Two cameras look forward from a small drone's tilting head, and this is the half of its housing that the tilt motor turns; 1,000 a year. From the tilt axis and the middle plane between the halves, the motor's face is 19 mm to the left, with a 9 mm pilot, 1.5 mm high, four M2 threads on a 14 mm circle and up to 0.03 N m. Both cameras are centred on the middle plane, with bodies from 12 mm ahead of the axis to 7 behind: one 14 mm square with an 8 mm lens, 14 mm above the axis, the other 21 mm square with a 13 mm lens, 9 mm below. The other half brings two M2 screws, 11.3 mm aft, at 12.5 above and 9.5 below the axis, and a 38 x 47 mm bezel with 11 mm corners is glued to the front, 20 mm ahead, with its middle 1.5 mm above the axis.

PC-ABS moulds thin, tough walls that keep their shape beside warm cameras. The half is 19 mm deep with 1.5 mm walls, and all its inside opens toward the middle plane, so the mould needs no slides.

Two upright ribs cradle the cameras, one in front with half-round seats for the lenses and one behind. Fore and aft the ribs leave 0.4 mm of play at the middle plane. Their draft narrows it to 0.28 mm at the side of the small camera and 0.22 mm at that of the large one, which alone would let them tilt by 1.1 and 0.6 degrees. Silicone adhesive therefore fixes both in this half, pressed square against the front rib, before the other half shuts them in.

At the motor the wall is thickened to 2.5 mm over a 19 mm disc, with a 9.3 mm hole for the pilot. The motor's screws go in from inside, before the cameras.

Two bosses hold brass M2 inserts, since the head may be opened for service. Two small tongues, 4 mm wide and 1.5 long, reach into the other half and keep the seam flush. The front is square to suit the bezel, and the back is rounded so that it swings in little room.

CAD program (build123d, mm):

```python
"""Camera shell left."""

import math
from functools import cache
from build123d import *

FIT = 0.3
DRAFT, RIB_DRAFT, SHUT_OFF = 1, 0.5, 3  # degrees: a default that this part doesn't use; of its walls, ribs and bosses; and of notches where the halves of a mould meet
ROOT_R = 0.6  # in the inside corners of mouldings
M2_CLEAR = 2.4
M2_INSERT = (3, 4)
RIB_T = 1
HEAD_Z = 1.5
GM_HOLES = 14
GM_PILOT = (9, 1.5)
HEAD_W, HEAD_H, HEAD_R, HEAD_FACE, HEAD_BACK, HEAD_WALL = 38, 47, 11, -20, 18, 1.5
DAY_Z, DAY_BODY, DAY_LENS = 14, 14, 8
THERMAL_Z, THERMAL_BODY, THERMAL_LENS = -9, 21, 13
CAMERA_FROM = -12
CAMERA_TO = 7
M2_BOSS = 6.5
HEAD_SCREWS = [(11.3, HEAD_Z + z) for z in (-11, 11)]
HEAD_LIP = (1.5, 1.2, 4)  # two tongues locate the shells on each other: long, thick, wide
ON_BASE = (Align.CENTER, Align.CENTER, Align.MIN)


def rectangle(width, height, radius=0):
    with BuildSketch() as outline:
        RectangleRounded(width, height, radius) if radius else Rectangle(width, height)
    return outline.sketch


def tapered(sketch, start, end, angle=DRAFT, plane=Plane.XY, mode=Mode.ADD):
    """Extrudes a sketch between two levels of a plane, with draft: it shrinks toward the second, or grows if the angle is negative."""
    pull = Plane(plane.offset(start).origin, z_dir=plane.z_dir * (end - start))
    prisms = [Solid.extrude(face, plane.z_dir * (end - start)) for face in (plane.offset(start) * sketch).faces()]
    add([prism.draft([f for f in prism.faces() if abs(f.normal_at().dot(pull.z_dir)) < 0.5], pull, angle) for prism in prisms], mode=mode)


def discs(d, places=((0, 0),)):
    with BuildSketch() as outline:
        with Locations(*places):
            Circle(d / 2)
    return outline.sketch


def panel(x, y, radius=0):
    """A rectangle between two values on each axis."""
    return Pos(sum(x) / 2, sum(y) / 2) * rectangle(abs(x[1] - x[0]), abs(y[1] - y[0]), radius)


def rods(d, start, end, places=((0, 0),), plane=Plane.XY, mode=Mode.ADD):
    with Locations(*[plane.location * Pos(x, y, min(start, end)) for x, y in places]):
        Cylinder(d / 2, abs(end - start), align=ON_BASE, mode=mode)


def holes(d, start, end, places=((0, 0),), plane=Plane.XY):
    rods(d, start, end, places, plane, Mode.SUBTRACT)


def block(x, y, z, mode=Mode.ADD):
    """A box between two values on each axis."""
    with Locations((sum(x) / 2, sum(y) / 2, sum(z) / 2)):
        Box(abs(x[1] - x[0]), abs(y[1] - y[0]), abs(z[1] - z[0]), mode=mode)


def span(size, middle=0):
    return middle - size / 2, middle + size / 2


def polar(radius, angle):
    return radius * math.cos(math.radians(angle)), radius * math.sin(math.radians(angle))


def ring(d, count=4, start=45):
    return [polar(d / 2, start + k * 360 / count) for k in range(count)]


ALONG_Y = Plane(origin=(0, 0, 0), x_dir=(-1, 0, 0), z_dir=(0, 1, 0))  # sketch: -x, z
M2_GRIP = 2.5


def insert_bores(places, deep, plane=Plane.XY):
    """For M2 inserts, and cored on down to the wall."""
    holes(M2_INSERT[0], 0, M2_INSERT[1] + 0.5, places, plane)
    tapered(discs(M2_INSERT[0] - FIT, places), M2_INSERT[1], deep, RIB_DRAFT, plane, Mode.SUBTRACT)


def head_body(inset):
    """The left half of the head, or the room in it: square in front, and rounded behind."""
    half = HEAD_W / 2 - inset
    with BuildPart() as head:
        tapered(panel((HEAD_FACE + inset, HEAD_BACK - inset), span(HEAD_H - 2 * inset, HEAD_Z)), 0, half, RIB_DRAFT, Plane.YZ)
        fillet(head.edges().group_by(Axis.X)[-1].filter_by(Axis.Y), HEAD_R - inset)
        fillet([e for e in head.faces().sort_by(Axis.Y)[-1].edges() if e.center().X > 1], HEAD_R - 1 - inset)
    return head.part


@cache
def head_room():
    """All that opens toward the seam. Two ribs cradle the cameras."""
    lenses = ((DAY_Z, DAY_BODY, DAY_LENS), (THERMAL_Z, THERMAL_BODY, THERMAL_LENS))
    with BuildPart() as room:
        add(head_body(HEAD_WALL))
        for ends in (span(2.4, CAMERA_FROM), (CAMERA_TO + FIT, CAMERA_TO + FIT + RIB_T)):
            tapered(panel(ends, span(2 * HEAD_H)), 0, HEAD_W, -RIB_DRAFT, Plane.YZ, Mode.SUBTRACT)
        fillet([e for face in room.faces() if abs(face.normal_at().Y) > 0.99 and face.center().Y < CAMERA_TO + 2 for e in face.edges() if e.center().X > 1], ROOT_R)
        tapered(discs(M2_BOSS, HEAD_SCREWS), 0, HEAD_W, -RIB_DRAFT, Plane.YZ, Mode.SUBTRACT)
        for z, body, lens in lenses:
            tapered(panel((CAMERA_FROM - 0.1, 0), span(body + FIT, z)), 0, body / 2, RIB_DRAFT, Plane.YZ)
            rods(lens + FIT, HEAD_FACE - 2, CAMERA_FROM, [(0, z)], ALONG_Y)
        tapered(panel((HEAD_FACE - 1, HEAD_W), span(2 * HEAD_H)), 0, HEAD_W / 2, SHUT_OFF, Plane.YZ, Mode.INTERSECT)
    return room.part


def head_half():
    with BuildPart() as half:
        add(head_body(0))
        add(head_room(), mode=Mode.SUBTRACT)
    return half.part


long, thick, wide = HEAD_LIP
with BuildPart() as shell:
    add(head_half())
    for wall, inward in ((HEAD_FACE + HEAD_WALL, 1), (HEAD_BACK - HEAD_WALL, -1)):
        z = span(wide, (DAY_Z + THERMAL_Z + THERMAL_LENS / 2 - DAY_LENS / 2) / 2)
        block((-long, 0), (wall + inward * FIT / 2, wall + inward * (FIT / 2 + thick)), z)
        tapered(panel((wall - inward * FIT, wall + inward * (FIT / 2 + thick)), z), 0, HEAD_W / 2 - 1 if inward > 0 else HEAD_R + 2, -RIB_DRAFT, Plane.YZ)
    rods(GM_HOLES + 5, HEAD_W / 2 - M2_GRIP, HEAD_W / 2 - 1, plane=Plane.YZ)
    holes(GM_PILOT[0] + FIT, HEAD_W / 2 - M2_GRIP, HEAD_W, plane=Plane.YZ)
    holes(M2_CLEAR, HEAD_W / 2 - M2_GRIP, HEAD_W, ring(GM_HOLES), Plane.YZ)
    insert_bores(HEAD_SCREWS, HEAD_W / 2 - 3.3, Plane.YZ)

result = shell.part
```
